- Holds a small servo motor in a robot's wrist fork, and lets a fitter tighten its toothed belt.
- Datum: the motor's shaft and flange face; x runs along the belt.
- Motor: 40 mm square, pilot 30 across and 2.5 high, two M4 threads on a 46 circle at 45° and 225°.
- Fork: a flat seat level with the motor's face, in a pocket 82 × 45 with 5 mm corners. The motor hangs through a 48 × 44 window in it. Two M4 threads at x ±31.
- The belt runs 7.5 mm above the motor's face.
- Belt pull up to 170 N in all. The motor must shift at least 1.5 mm each way along x.
- Closed, dry room.
- Two in each robot: 3,000 a year.

A flat plate does the whole job, so it is laser-cut from 3 mm S235, tumbled and zinc plated.

It is 76 × 44. That spans the 48 mm window with 14 mm of bearing at each end, and leaves 3 mm of the pocket free each way. The hole in the middle, 30.3 across, centres the motor. At 3 mm the plate is thicker than the 2.5 mm pilot, which therefore stays below its surface.

The motor is screwed to the plate through two 4.5 mm holes. Two slots, 8 × 4.5, take the fork's screws and give 1.75 mm of travel each way for the belt.

Friction holds the setting: two M4 at some 3 kN each and a coefficient of 0.15 resist 900 N, against 170. Button heads end 5.2 mm above the motor's face, 2.3 mm under the belt.

The part in build123d (millimetres):

```python
"""Motor plate."""

import math
from collections import namedtuple
from build123d import *

UP = (0, 0, 1)
RIGHT = (0, 1, 0)
REAR = (1, 0, 0)
PITCH = {3: 0.5, 4: 0.7, 5: 0.8, 6: 1, 8: 1.25, 10: 1.5, 12: 1.75, 16: 2, 20: 1.5}  # M20 is a fine thread
CLEARANCE = {3: 3.4, 4: 4.5, 5: 5.5, 6: 6.6, 8: 9, 10: 11, 12: 13.5, 16: 18}
Holes = namedtuple("Holes", "spots out d depth thread thread_depth sink through reamed", defaults=(0, 0, None, True, False))
Servo = namedtuple("Servo", "square length pilot pcd shaft_l")


def on(x, y, z, way):
    """The plane through a point that looks that way."""
    return Plane((x, y, z), x_dir=RIGHT if way[0] else REAR, z_dir=way)


def points(plane, spots):
    """Spots of a plane, with the way that it looks."""
    return [plane.from_local_coords(tuple(spot)) for spot in spots], plane.z_dir


def polar(radius, angle):
    return radius * math.cos(math.radians(angle)), radius * math.sin(math.radians(angle))


def ring(plane, pcd, count, first=0.0):
    return points(plane, [polar(pcd / 2, first + k * 360 / count) for k in range(count)])


def tapped(pattern, screw, depth, through=0.0, sink=None):
    """Threads of that depth: blind, or drilled on through so much metal."""
    drill_d = round(screw - PITCH[screw] + 0.01, 1)
    return Holes(*pattern, drill_d, through or depth + 3 * PITCH[screw], screw, depth, sink, bool(through))


WRIST_SERVO = Servo(40, 106, 30, 46, 13.5)
MOTOR_PLATE = (76, 44, 3)
MOTOR_PLATE_SLOTS = [(-31, 0), (31, 0)]


def pierce(spots, d):
    """Round holes in the open sketch."""
    for spot in spots:
        add(Pos(*spot) * Face(Wire.make_circle(d / 2)), mode=Mode.SUBTRACT)


def flat_spots(pattern):
    return [(spot.X, spot.Y) for spot in pattern[0]]


def servo_threads(servo):
    end = tapped(points(on(0, 0, servo.shaft_l, UP), [(0, 0)]), 3, 8)
    return end, tapped(ring(Plane.XY, servo.pcd, 2, 45), 4, 7)


with BuildPart() as plate:
    with BuildSketch():
        RectangleRounded(*MOTOR_PLATE[:2], 4)
        Circle(WRIST_SERVO.pilot / 2 + 0.15, mode=Mode.SUBTRACT)
        pierce(flat_spots(servo_threads(WRIST_SERVO)[1]), CLEARANCE[4])
        with Locations(*MOTOR_PLATE_SLOTS):  # the belt is tightened along these
            SlotOverall(8, CLEARANCE[4], mode=Mode.SUBTRACT)
    extrude(amount=MOTOR_PLATE[2])

result = plate.part
```
